Between a pressure cooker's lid handle and pan handle we need a swinging piece that tells the lock whether the lid is home. It turns on a 4 mm dowel, which is the datum; y is sideways, z up, lid shut.

- Post on the pan handle: 8 mm wide, centred on y = 0, top at z = −12.5. As the lid shuts it arrives from −y, relative to the dowel, and must swing the piece into its shut position.
- Lock pin: 5 mm rod on y = 0, z = 20, end-on to the piece. Lid not home: its tip must be covered. Lid home: it shoots 3.7 mm in beside the piece, which must then hold the lid against 150 N from the post.
- Spring: 6.4 mm across, at y = 15.3, pressing down from z = 7.2 with 2.4 N when shut. It swings the piece 40° with the lid off.
- Slot: 5.2 mm wide, 25 mm radius about the dowel, y within ±18.8.

Steam and washing-up reach it. 100,000 a year.

All the work is done in one plane, so this is a flat blanking: aluminium 5052-H32, 4 mm thick, pierced and blanked in one die, tumbled and anodised black.

Below the dowel it is a fork, 18 mm long, that straddles the post. The prong on the +y side is driven by the post with only 0.1 mm of play, so the shut position is well defined. The other prong is the hook. It reaches 5.5 mm below the post's top and stands 2 mm off its side.

Above the dowel a blade lies 2 mm clear of the rod when shut. Swung 40° by the spring, which presses on an arm at the right, it covers the rod's tip. Once the rod is in, the blade meets it and the hook cannot swing away.

With 150 N at its tip, the hook's root sees 150 × 8.5 / (4 × 6.5²/6) = 45 MPa. Outline corners are rounded 2 mm, which suits the die and the loaded throat.

CAD program (CadQuery, mm):

```python
"""Lock tongue. About its pivot, with the lid shut: hook and driving prong below, the spring's arm at the right, the blade above."""

import cadquery as cq

POST_W = 8
LOCK_ROD = 5
TONGUE_T = 4
TONGUE_CORNER = 2
TONGUE_REACH = 18.6
TONGUE_R = 24
PRONG_L, PRONG_W, THROAT_Z, HOOK_PLAY, PIN_PLAY = 18, 4.5, -9.5, 2, 2
TONGUE_ARM, TONGUE_BLADE = [(17.5, 2), (16.5, 8.3), (8, 5.2)], [(-12, 21), (-TONGUE_REACH, 14.5), (-TONGUE_REACH, 8)]
PIVOT_D = 4
PIVOT_PLAY = 0.2
HOOK_Y, PRONG_Y, BLADE_Y = -POST_W / 2 - HOOK_PLAY, POST_W / 2 + 0.1, -LOCK_ROD / 2 - PIN_PLAY
TONGUE_OUTLINE = [(HOOK_Y + 0.5 - PRONG_W, -PRONG_L), (HOOK_Y, -PRONG_L), (HOOK_Y, THROAT_Z), (PRONG_Y, THROAT_Z), (PRONG_Y, -PRONG_L),
                  (PRONG_Y + PRONG_W, -PRONG_L), *TONGUE_ARM, (BLADE_Y, TONGUE_R / 2), (BLADE_Y, TONGUE_R - 1), *TONGUE_BLADE]

tongue = (
    cq.Workplane("XY")
    .polyline(TONGUE_OUTLINE)
    .close()
    .extrude(TONGUE_T)
    .edges("|Z")
    .fillet(TONGUE_CORNER)
    .faces(">Z")
    .workplane(origin=(0, 0, 0))
    .hole(PIVOT_D + PIVOT_PLAY)
)

result = tongue
```
